Background: under a vacuum lifter's housing turns a frame that carries the panel. Its bearing hub passes upright through the housing's lower cross member, which is the part wanted here. The member also stores vacuum around the hub.

Requirements, from the member's middle, x along and y across:

- Steel hub on the centre: barrel 72 mm across, with a 100 mm flange against the underside. The barrel stands 62 mm up from there and must be sealed in all round.
- Load through the hub: 0.8 kN down in use, with 59 N m of tilt towards y and 164 N m about the hub's axis; 1.4 kN down at proof load.
- Steel side channels, 100 mm deep, stand on it with outer faces at x = ±158.
- Steel caps, 3 mm thick, are welded over its two ends and seal them; the length over the caps is 320 mm.
- At least 1.0 litre of space at 0.85 bar below the air.
- An 8.8 mm hose socket on top at (134, -28), and a drain at the lowest level at (-138, 0).
- Ten a year, used outdoors too.

The hub decides this piece, because its hole takes away most of the width just where bending is greatest. I use S235 hollow section, 100 x 50 x 3, sawn to 314 mm.

A 72.3 mm hole is milled through the top wall and the bottom wall. That leaves 0.3 mm for the barrel to enter, and the seam at each wall then seals the space around it. Beside the hole, 13.85 mm of section remains on each side. Those two strips alone see about 23 MPa at proof load (1,400 N x 312 mm / 4 over some 4,800 mm³). In use, tilt and twist bring them to an estimated 40 MPa, so no stiffeners are needed.

The barrel costs 0.18 litre, which leaves 1.1 litres.

Two plain 9 mm holes, one in the top for the hose socket and one in the floor for the drain, take welded-on sockets, since 3 mm of wall can't hold a pipe thread.

The model, in FreeCAD:

```python
"""Bottom tube."""

import FreeCAD as App
import Part
from FreeCAD import Vector

WELD_GAP = 0.3
HOUSE_W = 320
HOUSE_D = 100
TANK_H, TANK_WALL, TANK_R, CAP_T = 50, 3, 6, 3
TANK_L = HOUSE_W - 2 * CAP_T
TANK_PORTS = {"ejector": (-44, 22), "valve": (44, 0), "switch": (76, 22), "link": (134, -28)}
DRAIN_AT = (-138, 0)  # in the floor
PORT_HOLE = 9
HUB_D = 72


def rounded_bar(w, h, r, length):
    """Solid bar along X with rounded long edges."""
    bar = Part.makeBox(length, w, h, Vector(-length / 2, -w / 2, -h / 2))
    return bar.makeFillet(r, [e for e in bar.Edges if e.BoundBox.XLength > length / 2])


def box_tube(w, h, wall, r, length):
    """Hollow section along X."""
    outer = rounded_bar(w, h, r, length)
    inner = rounded_bar(w - 2 * wall, h - 2 * wall, r - wall, length)
    return outer.cut(inner)


tube = box_tube(HOUSE_D, TANK_H, TANK_WALL, TANK_R, TANK_L)
hub = Part.makeCylinder((HUB_D + WELD_GAP) / 2, TANK_H, Vector(0, 0, -TANK_H / 2))
link = Part.makeCylinder(PORT_HOLE / 2, TANK_WALL, Vector(*TANK_PORTS["link"], TANK_H / 2 - TANK_WALL))
drain = Part.makeCylinder(PORT_HOLE / 2, TANK_WALL, Vector(*DRAIN_AT, -TANK_H / 2))

result = tube.cut(hub).cut(link).cut(drain).removeSplitter()
Part.show(result)
```
